- Hinge pin between the lid and base of a test socket, both of glass-filled resin.
- Along the axis from the middle, on each side: a torsion spring, 2.75 mm inside, out to 6.4 mm; a lid knuckle from 6.6 to 11.9 mm; a base knuckle from 12.15 to 19 mm.
- The knuckles are 5.4 mm round and need at least 1.5 mm of wall.
- Worst load: 20 N on the open lid's edge, 62 mm from the axis, against a stop with a lever of 1.6 to 3.1 mm.
- The lid turns 97° at every loading. Ovens reach 170 °C, and the resin grows more than steel.
- The pin must come out again for repair. No oil, no rust.
- 10,000 a year.

The worst load is a push on the open lid: 20 x 62 / 1.6 gives some 780 N on the pin, 390 N a side. The knuckles' walls allow little more than 2 mm of diameter. Taking 2 mm between the centres of pressure of two neighbouring knuckles, the stress is 390 x 2 / 0.785 = 990 MPa. Drawn 303 stainless yields at about 400 MPa, so the pin is 17-4PH, turned from ground rod and then hardened to yield at about 1,170 MPa.

A groove near each end, 1.5 mm in diameter and 0.45 mm wide, takes a standard E-ring. Pulling one ring frees the pin.

The grooves start 19.3 mm from the middle, 0.3 mm outside the knuckles on each side. Over 38 mm and 150 K the resin outgrows the steel by some 0.3 mm at worst, taking 60 against 11 millionths per kelvin. The rings leave it 0.6 mm in all, so they never clamp it. The pin is 41.6 mm long, with 0.3 mm chamfers to lead it through four knuckles and the spring.

The model, in OpenSCAD:

```openscad
// Hinge shaft.

$fn = 96;

SHAFT_D = 2;
GROOVE_D = 1.5;
GROOVE_W = 0.45;
SHAFT_END = 1.05;
SHAFT_CHAMFER = 0.3;
HINGE_SHAFT_L = 41.6;

// From a shaft's middle to the near side of its grooves.
function ring_seat(length) = length / 2 - SHAFT_END - GROOVE_W;

module rod(d, length) {
    r = d / 2;
    c = SHAFT_CHAMFER;
    rotate_extrude()
        polygon([
            [0, -length / 2],
            [r - c, -length / 2],
            [r, -length / 2 + c],
            [r, length / 2 - c],
            [r - c, length / 2],
            [0, length / 2]
        ]);
}

module groove() {
    linear_extrude(GROOVE_W)
        difference() {
            circle(SHAFT_D);
            circle(GROOVE_D / 2);
        }
}

module shaft(length) {
    difference() {
        rod(SHAFT_D, length);
        for (z = [ring_seat(length), -ring_seat(length) - GROOVE_W])
            translate([0, 0, z])
                groove();
    }
}

shaft(HINGE_SHAFT_L);
```
